We need the plate that carries all supply connections at the back of a test machine's table. It bridges two horizontal slot-profile beams, one above the other, and lies on their inner faces. The opening between them is 260 mm high; the slots to fix into take M6 nuts and run 150 mm above and below its middle. The beams are 60 mm deep, and nothing may stick out behind them.

It holds five keyed connectors with M20 threads, 28 mm flanges and nuts 30 mm across flats, and one air service unit of 0.9 kg. With their plugs in, the connectors reach 44 mm out from the plate's back. The unit has two M6 threads 50 mm apart on a level line. From the point midway between them it reaches 67 mm up, 127 mm down, 69 mm to its inlet side and 73 mm to the other, and is 52 mm deep. Plugs are pushed in by hand with up to 50 N. Indoors, some splashing. 20 a year.

The plate has to span 300 mm between slots and keep plugs and air unit inside the beams' depth. Fixed to the inner faces, it leaves the full 60 mm behind it for the 52 mm unit and the 44 mm plugs.

I take 3.04 mm 5052 sheet, laser-cut and anodised: flat, no bends, and it stands splashes. It measures 300 x 330 mm, so it laps each beam by 35 mm. Four 6.6 mm holes sit 260 x 300 mm apart. A 50 N push in the middle gives 50 x 300 / 4 = 3,750 N mm; even across a row with three 20.4 mm holes that is about 10 MPa.

The air unit's holes are 40 mm above the middle, so its bowl ends 87 mm below it, inside the opening. The connectors sit 40 and 95 mm below the middle, under the line of the air inlet, so the hose passes over the plugs. At 50 mm pitch the nuts keep 15 mm between their corners for a spanner.

The model, in CadQuery:

```python
"""Service panel."""

import cadquery as cq

CLEARANCE = {3: 3.4, 4: 4.5, 5: 5.5, 6: 6.6, 8: 9}
TALL_CELL = 40
POST = 260
SERVICE_W = 300
SERVICE_H = 330
SERVICE_T = 3.04

SERVICE_SOCKETS = [(x, y) for x in (-110, -60) for y in (-40, -95)] + [(-10, -95)]
AIR_UNIT_AT, AIR_UNIT_SPAN = (60, 40), 50
SERVICE_AIR = [(AIR_UNIT_AT[0] + i * AIR_UNIT_SPAN / 2, AIR_UNIT_AT[1]) for i in (-1, 1)]

result = (
    cq.Workplane("XY")
    .box(SERVICE_W, SERVICE_H, SERVICE_T, centered=(True, True, False))
    .edges("|Z")
    .fillet(5)
    .faces(">Z")
    .workplane(origin=(0, 0, SERVICE_T))
    .rarray(SERVICE_W - 40, POST + TALL_CELL, 2, 2)
    .hole(CLEARANCE[6])
    .pushPoints(SERVICE_SOCKETS)
    .hole(20.4)
    .pushPoints(SERVICE_AIR)
    .hole(CLEARANCE[6])
)
```
